We need the piece that carries a disc antenna on top of a raked mast, on a small unmanned aircraft.

1. The antenna is 66 across, 7 thick and weighs 30 g. Its underside has two M3 threads, 5 deep and 23 apart across the aircraft, and must lie parallel to the deck.
2. The mast is a carbon tube, 8 outside and 6 inside, leaning 14 degrees aft. Its end lies 5 below the antenna's underside, measured along the mast.
3. A 1.8 mm coaxial lead and four 0.8 mm cores come up inside the tube to the antenna's centre.
4. It holds the antenna at 4 g, which is 1.2 N, in rain and at up to 55 °C.
5. A compass sits in the antenna, so nothing magnetic may be added here.

Yearly need: 40.

A level disc on a leaning tube is one printed shape. PA12 is light, which counts at the top of a mast, and it is not magnetic. Sintering makes the angled socket without a fixture.

- The disc is 32 mm across and 2 mm thick. It supports the antenna at its middle and leaves 2.8 mm of nylon outside each 3.4 mm screw hole.
- The screws come from below, so the socket is kept to 12 mm outside. With its 14 mm collar under the disc, it still leaves room for the heads.
- The tube is bonded 14 mm deep in an 8.2 mm bore, with 1.9 mm of wall round it. The bore's floor sets the height.
- A 6 mm hole runs on through the disc, in line with the tube, and lets the leads out at the antenna's centre.

CAD program (FreeCAD, mm):

```python
"""Mast head."""

import FreeCAD as App
import Part
from FreeCAD import Vector

MAST_RAKE = 14
MAST_D = 8
X_AXIS = Vector(1, 0, 0)
Z_AXIS = Vector(0, 0, 1)
FLIP = App.Placement(Vector(), App.Rotation(X_AXIS, 180))


def peg(place, d, z0, z1):
    return Part.makeCylinder(d / 2, z1 - z0, Vector(0, 0, z0)).transformed(place.toMatrix())


def holes(shape, places, d, depth, above=0, lead=0):
    """Holes that go down from each place, with a lead-in; above clears the way to them."""
    r = d / 2
    top = above or 0.01
    tool = Part.makeCylinder(r, depth + top, Vector(0, 0, -depth))
    if lead:
        mouth = Part.makeCone(r, r + lead, lead, Vector(0, 0, -lead))
        tool = tool.multiFuse([mouth, Part.makeCylinder(r + lead, top)]).removeSplitter()
    return shape.cut([tool.transformed(place.toMatrix()) for place in places])


def at_points(points, z=0):
    return [App.Placement(Vector(x, y, z), App.Rotation()) for x, y in points]


def two_holes(pitch, z=0):
    return at_points([(0, -pitch / 2), (0, pitch / 2)], z)


rake = App.Placement(Vector(), App.Rotation(X_AXIS, -MAST_RAKE))
socket = rake * App.Placement(Vector(0, 0, -19), App.Rotation()) * FLIP
quarter_turn = App.Placement(Vector(), App.Rotation(Z_AXIS, 90))

part = Part.makeCylinder(16, 2, Vector(0, 0, -2))
part = part.fuse(peg(socket, 12, -17.4, 0)).removeSplitter()
part = part.fuse(peg(App.Placement(Vector(0, -1, 0), App.Rotation()), 14, -5, -1)).removeSplitter()
part = holes(part, [socket], MAST_D + 0.2, 14, lead=0.4)
part = holes(part, [socket], 6, 22)
part = holes(part, [quarter_turn * place for place in two_holes(23)], 3.4, 3)

result = part.removeSplitter()
Part.show(result)
```
